In a hand-worked press this part carries the force from a pinion down to the work.
- Slides upright in a channel 25.1 mm wide and 72 mm tall, against bronze plates on two faces.
- Driven by an 11-tooth pinion, module 2.5, 20°, profile shift 0.7, tip radius 17.4 mm. Its axis lies 25.5 mm behind the ram's centre line, level with the middle of the channel.
- Travels 151 mm. At the top its lower end stands 9 mm below the channel, and there the drive must stop by itself.
- Stays guided over the full channel at both ends of travel.
- Pushes with 9.81 kN; flank pressure reaches about 1,900 N/mm².
- Oiled and greased, in a dusty workshop.
- 3,000 a year.

A 25 mm square bar fills the channel with 0.1 mm of play, and drawn C45 comes close to that section, so only the ends, edges and rack need cutting before it is hardened and ground. The length adds up from 72 mm of guide, 151 mm of travel, 9 mm below the channel at the top and 10 mm above it at the bottom: 242 mm.

The travel is 19.2 tooth pitches of 7.85 mm. With room for the teeth to enter and leave, that makes 21 gaps, centred on the bar. The plain bar below the last gap stops the pinion at the top of the stroke. The gaps are 5.6 mm deep, which leaves 1.25 mm under the pinion's tips, and have 0.9 mm root radii.

At 1,900 N/mm² the flanks must be hard. I induction harden all round, since the other faces slide too, then straighten and grind. Chamfers of 1 mm on the long edges clear the corners of the channel.

The part in build123d (millimetres):

```python
"""Ram."""

from math import pi, radians, tan
from build123d import *

CHAMFER = 1
MODULE, PRESSURE_ANGLE, ROOT_R = 2.5, 20, 0.9
PITCH = pi * MODULE
RAM = 25
RAM_L = 242
RAM_GAPS = 21
RAM_CHAMFER = 0.5

depth, flank = 2.25 * MODULE, tan(radians(PRESSURE_ANGLE))
with BuildSketch() as gap:
    Trapezoid(PITCH / 2 + 2 * MODULE * flank, depth, 90 - PRESSURE_ANGLE, align=(Align.CENTER, Align.MIN))
    fillet(gap.vertices().group_by(Axis.Y)[-1], ROOT_R)
with BuildPart() as ram:
    Box(RAM, RAM, RAM_L)
    chamfer(ram.edges().filter_by(Axis.Z), CHAMFER)  # clears the corners of the channel
    chamfer(ram.edges().group_by(Axis.Z)[0] + ram.edges().group_by(Axis.Z)[-1], RAM_CHAMFER)
    with BuildSketch(Plane.XZ), Locations((-RAM / 2, 0)), GridLocations(0, PITCH, 1, RAM_GAPS):
        add(gap.sketch, rotation=-90)
    extrude(amount=RAM, both=True, mode=Mode.SUBTRACT)

result = ram.part
```
